Three cable cores, 3 mm each, come out of a robot joint's hollow shaft on its axis. Inside the shaft they twist by up to 170° each way. They end in a socket of 10 x 16 mm, 12 mm deep, into which the next joint's lead is plugged. Your piece holds the socket and keeps twist and pull away from its contacts.

It sits on the joint's flange, which has two M3 threads 28 mm apart, either side of the axis. A bush round the cores stands up to 1.5 mm above that face and is up to 19 mm across. The bore around everything is 36 mm at the narrowest joint, and is left as cast. The cores are to be bound with a common cable tie, 2.5 mm wide, which has to be threaded and cut at the bench.

Pulling the plug loads the socket with up to 50 N. All seven joints take the same piece, though only one core comes out of the last: 70 a year.

Holding the socket and stopping the twist are two jobs, one above the other, with a window between them for the tie. That shape would need slides in a mould, and 70 a year don't pay for one. Printed in PA12 powder it comes out whole, without supports.

The foot is a 35 mm disc, 4.5 mm high, with a recess of 20 mm by 2 mm over the bush. In the narrowest bore it has only 0.5 mm all round, and castings vary by about as much, so in some it may jam. The disc must shrink to 34 mm: that leaves 1 mm all round, and still carries the screw heads, which reach 33.5 mm across. Try one piece there before the rest are printed. An 8 mm hole passes the bundle, which measures 6.5 mm. A post of 3 x 6 mm stands 1.6 mm into it, and the tie binds the cores to that. With two of them against the post, they take 5.6 mm of the 6.4 mm that it leaves. The window is 5 mm high and open on two sides, so a 2.5 mm tie threads easily.

Above it a pocket of 10.3 x 16.3 mm takes the socket, bonded in over 8 mm; 4 mm stand out. The two walls beside the window, 2 x 14 mm each, carry 50 N at about 1 MPa.

The model, in CadQuery:

```python
"""Flange anchor."""

import cadquery as cq

CLEAR = {2.5: 2.9, 3: 3.4, 4: 4.5, 5: 5.5, 6: 6.6, 8: 9, 10: 11}
BUS_D = 3
JOINT_PLUG = (10, 16)
SOCKET_H = 12
LANE_R = 1.75
TIE_POST = (3, 6)
ANCHOR_D = 35
ANCHOR_PCD = 28
ANCHOR_T = 2.5
ANCHOR_WALL = 2
FLANGE_LIFT = 2
TIE_ROOM = 5
SOCKET_Z = FLANGE_LIFT + ANCHOR_T + TIE_ROOM + ANCHOR_T
TUBE_D = 17
TUBE_T = 1
TUBE_BORE = TUBE_D - 2 * TUBE_T

TIE_POST_X = -(LANE_R + BUS_D + TIE_POST[0]) / 2
BUNDLE_WAY = 8


def level(z):
    return cq.Workplane("XY", origin=(0, 0, z))


def tie_post(z):
    return (
        level(z)
        .center(TIE_POST_X, 0)
        .slot2D(TIE_POST[1], TIE_POST[0], 90)
        .extrude(ANCHOR_T + TIE_ROOM)
    )


def make_flange_anchor():
    """Stands over the cable bush, and holds the socket for the next joint's plug."""
    deck = FLANGE_LIFT + ANCHOR_T
    length, width = (side + 2 * ANCHOR_WALL for side in JOINT_PLUG)
    block = (
        level(deck)
        .rect(length, width)
        .extrude(SOCKET_Z + SOCKET_H - 4 - deck)
        .edges("|Z")
        .fillet(1.5)
    )
    return (
        level(0)
        .circle(ANCHOR_D / 2)
        .extrude(deck)
        .union(block)
        .cut(level(deck).rect(ANCHOR_D, JOINT_PLUG[1]).extrude(TIE_ROOM))
        .cut(level(SOCKET_Z).rect(*(side + 0.3 for side in JOINT_PLUG)).extrude(SOCKET_H))
        .cut(level(0).circle(TUBE_BORE / 2 + 2.5).extrude(FLANGE_LIFT))
        .cut(level(0).circle(BUNDLE_WAY / 2).extrude(SOCKET_Z))
        .union(tie_post(FLANGE_LIFT))
        .cut(level(0).rarray(ANCHOR_PCD, 1, 2, 1).circle(CLEAR[3] / 2).extrude(deck))
    )


result = make_flange_anchor()
```
